Under the nose of a drone, this floor ties two side beams to a cross member and carries the camera and small electronics, about 0.5 kg in all, through 3 g landings. In mm from the frame's centre, nose toward −y, M4 screws go up into the beams at x = ±126, y = −167, −210 and −246 (the last two also clamp the landing legs) and into the cross member at x = ±48 and ±82, y = −196; M3 screws come from above at (±46, −272), (±94, −272) and (±124, −263). Four camera dampers snap into 7 mm holes at x = ±20, y = −285 and −315, an aerial's 6.35 mm thread passes at (−75, −300) and a grommet for a 16 mm hole sits at (0, −270), all inside a cover with inner corners at (±45, −346) and (±143, −254); 120 a year.

Everything here lies in one plane, so a flat laser-cut sheet does the job. Without bends I can use 7075-T6. It takes more than twice the stress of a bendable grade before it stays bent, at the same weight. That matters because the nose reaches 97 mm beyond the last beam screws, at y = −246.

The sheet is 2 mm thick. Its outline follows the cover: 282 mm wide, with the front corners cut back to 88 mm at y = −343, and 4 mm radii.

Two millimetres is thin for M3 threads, and loose nuts would have to be held from below. The six M3 places therefore get 4.2 mm holes for clinch nuts pressed in from below. These must be the hardened stainless kind made for hard sheet: ordinary ones don't bite into 7075-T6, and would turn or fall out. The M4 holes are 4.5 mm, to let beams and cross member find their places. The aerial has a 6.5 mm hole. The sheet is anodised.

The model, in CadQuery:

```python
"""Nose floor."""

import cadquery as cq

CLEAR = {3: 3.4, 4: 4.5, 5: 5.5}  # ISO 273 medium
CLINCH_HOLE = 4.2  # self-clinching nut M3
BEAM_X = 126
LOOM_HOLE = 16
CROSS_Y = (-196, 136)
CROSS_SCREW_X = (-82, -48, 48, 82)
DECK_T = 2
FLOOR_SCREW_Y = ((-167,), (146, 175))  # nose floor, tail floor
NOSE_FLOOR = [(141, -158), (141, -255), (44, -343)]  # half outline
LEG_Y = 228
SHOE_SCREW_Y = 18
RADIO_AT = (-70, -272)
SUPPLY_AT = (70, -272)
MODULE_SCREW_X = 24
WHIP_AT = (-75, -300)
NOSE_WAYS = [(0, -270), (40, -222)]  # cable holes in the nose floor and the front deck
EAR_SCREW = (124, -263)
CAMERA_AT = (0, -300, 320)
DAMPER = (20, 15)
DAMPER_HOLE = 7


def both(points):
    """The points and their mirror images in x."""
    return [(s * p[0], *p[1:]) for p in points for s in (-1, 1)]


def four(x, y):
    return both([(x, -y), (x, y)])


def whole(half):
    """A closed outline from its right half."""
    return [*half, *[(-x, y) for x, y in reversed(half)]]


FLOOR_SCREWS = [both([(BEAM_X, y) for y in ys]) + [(x, cross) for x in CROSS_SCREW_X] for ys, cross in zip(FLOOR_SCREW_Y, CROSS_Y)]
SHOE_SCREWS = [both([(BEAM_X, end * LEG_Y + s * SHOE_SCREW_Y) for s in (-1, 1)]) for end in (-1, 1)]
MODULE_SCREWS = [(x + s * MODULE_SCREW_X, y) for x, y in (RADIO_AT, SUPPLY_AT) for s in (-1, 1)]
DAMPERS = [(x, CAMERA_AT[1] + y) for x, y in four(*DAMPER)]


floor = (
    cq.Workplane("XY")
    .polyline(whole(NOSE_FLOOR[::-1]))
    .close()
    .extrude(DECK_T)
    .edges("|Z")
    .fillet(4)
    .faces(">Z")
    .workplane(origin=(0, 0, 0))
    .pushPoints(FLOOR_SCREWS[0] + SHOE_SCREWS[0])
    .hole(CLEAR[4])
    .pushPoints(MODULE_SCREWS + both([EAR_SCREW]))
    .hole(CLINCH_HOLE)
    .pushPoints(DAMPERS)
    .hole(DAMPER_HOLE)
    .pushPoints([NOSE_WAYS[0]])
    .hole(LOOM_HOLE)
    .pushPoints([WHIP_AT])
    .hole(6.5)  # SMA bulkhead
)

result = floor
```
